Under a spraying drone this tray ties four splayed legs together and carries battery and tank. Origin at the machine's centre, x sideways, y to the rear, in mm.

- Leg blocks on top: M5 at (±132.2, ±136.2) and (±141.6, ±118.5).
- Tank below: M5 bosses at (±106, ±62). They hold the tray 2 above the floor of a recess, whose walls stand 89 from the x axis in the middle and open 7° towards both ends, with a round of 6 where they meet the floor. The tray should centre itself between them.
- Battery rails on top, from 68 outwards on both sides, held from below by 2.9 tapping screws at (±131, ±87).
- Folded arms, 30 mm tubes, stand upright at (±161, ±67).
- Battery 4.2 kg, liquid 10 kg.
- In a hard landing about 590 N comes on each leg's fixing; no lasting bend.
- Wet; 120 a year.

All fixings lie in one plane, so a flat plate will do, and the landing makes it a strong one: 7075-T6, 4.76 mm thick. I estimate 360 MPa beside the leg screws, and up to 470 on the hardest ground, against a yield of 503. That is thin, and a drop test must confirm it.

The middle carries nothing, so a window of 228 × 136 mm goes out. Its corners are cut across by 32 mm, which leaves gussets for the tank's screws. Strips about 14 mm wide remain under the rails.

Four ears reach out to the legs, through the recess's open ends and past the folded arms with nearly 7 mm to spare. Their inside corners, where bending gathers, are rounded to 20 mm. Two small tabs, 86.5 mm from the x axis, centre the plate in the recess to about a millimetre.

The laser cuts the outline and larger holes. The rails' 3.4 mm holes are smaller than the sheet is thick, so they are drilled. Bare 7075 pits in the wet, most of all round stainless screws, and beside the leg screws there is little strength to spare for pits. So the tray is anodised after cutting and drilling, about 15 µm thick, and sealed. That narrows the holes by less than 0.02 mm, and the screws still pass freely.

CAD program (FreeCAD, mm):

```python
"""Battery tray, of 7075-T6, anodised and sealed after drilling."""

import math
import FreeCAD as App
import Part
from FreeCAD import Vector

ARM_Z = 710  # height of the arms' axes: folded, they hang 25 clear of the ground
CLEAR = {3: 3.4, 4: 4.5, 5: 5.5}
PLATE_T = 1.9
HUB_IN = 22  # from the arms' axes to each of the two plates of the hub, above this tray
HUB_OUT = HUB_IN + PLATE_T
LEG_TOP = (108, 112)
LEG_SPLAY = 31
LEG_HEADING = 28
BLOCK_TAIL_T = 8
BLOCK_SCREWS = [(-24, -10), (-24, 10)]
TRAY_T, TRAY = 4.76, (256, 163)
TRAY_WINDOW, TRAY_GUSSET, TRAY_WINDOW_R = (228, 136), 32, 16  # the gussets carry the tank's bosses
TRAY_TAB_W, TRAY_TAB_H = 20, 5  # two tabs centre the tray in the tank's saddle
EAR_IN, EAR_ROOT, EAR_R = (130, 95), 40, 20  # each ear takes a leg's pull and a quarter of tank and battery, and sweeps round the tank's hump
SLIDE_SCREW = (131, 87)
SLIDE_SCREWS = [(sx * SLIDE_SCREW[0], sy * SLIDE_SCREW[1]) for sy in (1, -1) for sx in (-1, 1)]
SADDLE_Z = -133
INSERT_FLANGE = 2
DECK_INSERTS = [(x, y) for x in (-106, 106) for y in (-62, 62)]
HUB = App.Placement(Vector(0, 0, ARM_Z), App.Rotation())
TRAY_Z = SADDLE_Z + INSERT_FLANGE
SIN, COS = math.sin(math.radians(LEG_SPLAY)), math.cos(math.radians(LEG_SPLAY))
BLOCK_STEP = (-HUB_OUT - TRAY_Z - TRAY_T - BLOCK_TAIL_T) / COS  # along the leg, from the upper block to the lower
LEG_PLACES = [
    HUB * App.Placement(Vector(sx * LEG_TOP[0], sy * LEG_TOP[1], -HUB_OUT),
                        App.Rotation(Vector(0, 0, 1), sy * (90 - sx * (90 - LEG_HEADING))))
    for sx, sy in ((1, 1), (-1, 1), (-1, -1), (1, -1))
]
LOWER_BLOCKS = [p * App.Placement(Vector(BLOCK_STEP * SIN, 0, -BLOCK_STEP * COS), App.Rotation()) for p in LEG_PLACES]


def spot(place, x=0, y=0, z=0):
    """A point of a placed piece, in the coordinates that it is placed in."""
    return [round(v, 3) for v in place.multVec(Vector(x, y, z))]


def rounded(points, radii):
    """A flat face with the given corners, each rounded to its radius."""
    corners = [Vector(u, v, 0) for u, v in points]
    arcs = []
    for i, (p, r) in enumerate(zip(corners, radii)):
        back = (corners[i - 1] - p).normalize()
        ahead = (corners[(i + 1) % len(corners)] - p).normalize()
        half = back.getAngle(ahead) / 2
        reach = r / math.tan(half)
        middle = p + (back + ahead).normalize() * (r / math.sin(half) - r)
        arcs.append((p + back * reach, middle, p + ahead * reach))
    edges = []
    for i, arc in enumerate(arcs):
        edges.append(Part.LineSegment(arcs[i - 1][2], arc[0]).toShape())
        edges.append(Part.Arc(*arc).toShape())
    return Part.Face(Part.Wire(edges))


TRAY_SCREWS = [tuple(spot(p, u, v)[:2]) for p in LOWER_BLOCKS for u, v in BLOCK_SCREWS]

x, y = TRAY[0] / 2, TRAY[1] / 2
ear = [(x, 45), (154, 106), *[tuple(spot(LOWER_BLOCKS[0], u, v)[:2]) for u, v in ((-17, -17), (-17, 17), (-31, 17))], EAR_IN, (EAR_ROOT, y)]  # between the tank's hump and the folded arm
ear += [(TRAY_TAB_W / 2 + TRAY_TAB_H, y), (TRAY_TAB_W / 2, y + TRAY_TAB_H)]
right = [(u, -v) for u, v in ear[::-1]] + ear
outline = right + [(-u, -v) for u, v in right]
radii = [EAR_R if (abs(u), abs(v)) == EAR_IN else 3 for u, v in outline]
tray = rounded(outline, radii).extrude(Vector(0, 0, TRAY_T))

x, y = TRAY_WINDOW[0] / 2, TRAY_WINDOW[1] / 2
window = [(x, y - TRAY_GUSSET), (x - TRAY_GUSSET, y), (TRAY_GUSSET - x, y), (-x, y - TRAY_GUSSET)]
window += [(-u, -v) for u, v in window]
cuts = [rounded(window, [TRAY_WINDOW_R] * len(window)).extrude(Vector(0, 0, TRAY_T))]
for holes, size in ((TRAY_SCREWS + DECK_INSERTS, 5), (SLIDE_SCREWS, 3)):
    for u, v in holes:
        cuts.append(Part.makeCylinder(CLEAR[size] / 2, TRAY_T + 2, Vector(u, v, -1)))

result = tray.cut(cuts)
Part.show(result)
```
